This is the fixed half of a door hinge on a clean-room storage cabinet. Two hinges, 206 mm apart, carry a 3 kg door whose weight acts 300 mm from the pins.

Datum: the pin's axis and the hinge's mid-height.
- Pin: 5 mm in diameter, 50 mm long, upright. It must stay fixed in this half.
- The door's half turns on the middle 26 mm of the pin, in a knuckle of 4.6 mm outside radius.
- Mounting face: flat, parallel to the pin, 4.44 mm from its axis on a strip of earthing foil that must stay pressed down. The foil is 0.3 mm thick and covers the wall from 4 to 18 mm behind the axis; the bare wall beside it is 4.74 mm from the axis.
- Two M4 threads in that face, 11 mm behind the axis and 12.5 mm above and below the middle. The face runs on to 38 mm behind the axis.

The door swings 195°, and wide open it pulls the upper hinge off the wall with 43 N. Wiped with diluted isopropanol; no rust or paint flakes. 800 a year.

Bare stainless 304 needs no paint and presses the earthing foil with clean metal. At 800 a year a laser-cut blank with curled knuckles needs no stamping die.

The leaf is 2 mm thick, 52 mm high, and reaches 18 mm behind the pin. With the door wide open, 43 N acts 11 mm from the screws: 473 N·mm over the 43 mm of height left beside the holes is about 17 MPa, so 2 mm is ample.

Two knuckles, each 12.8 mm high, sit at the ends. The gap between them is 26.4 mm, so the door's 26 mm knuckle has 0.2 mm of play above and below. A notch 5 mm deep in the leaf gives that knuckle room to turn.

The curl's inside radius is 2.44 mm, an eye of 4.88 mm for a 5 mm pin. Curled through 290°, it is an open ring that springs apart a little and grips the pressed pin. The screw holes are 4.5 mm, and the free corners are rounded to 3 mm.

The part in CadQuery (millimetres):

```python
"""Lip leaf."""

import cadquery as cq

M4_CLEAR = 4.5
LEAF_T, HINGE_H, KNUCKLE_H, KNUCKLE_GAP, CURL, LEAF_R = 2, 52, 26, 0.2, 290, 3
TIGHT_EYE = 2.44
HINGE_PITCH = 25
LEAF_EDGE = 5
LIP_LEAF_L = 18
LIP_LEAF_HOLE = 11


def about(size, middle=0):
    return middle - size / 2, middle + size / 2


height = (HINGE_H - KNUCKLE_H) / 2 - KNUCKLE_GAP

leaf = (
    cq.Workplane("YZ", origin=(TIGHT_EYE, 0, 0))
    .moveTo(LIP_LEAF_L / 2, 0)
    .rect(LIP_LEAF_L, HINGE_H)
    .extrude(LEAF_T)
    .edges("|X and >Y")
    .fillet(LEAF_R)
    .moveTo(LEAF_EDGE / 2, 0)
    .rect(LEAF_EDGE, KNUCKLE_H + 2 * KNUCKLE_GAP)
    .cutThruAll()
    .pushPoints([(LIP_LEAF_HOLE, z) for z in about(HINGE_PITCH)])
    .circle(M4_CLEAR / 2)
    .cutThruAll()
)

# The knuckles curl from the leaf's root towards -y
knuckles = (
    cq.Workplane("XZ")
    .pushPoints([(TIGHT_EYE + LEAF_T / 2, z) for z in about(HINGE_H - height)])
    .rect(LEAF_T, height)
    .revolve(CURL, (0, 0, 0), (0, -1, 0))
)

result = leaf.union(knuckles)
```
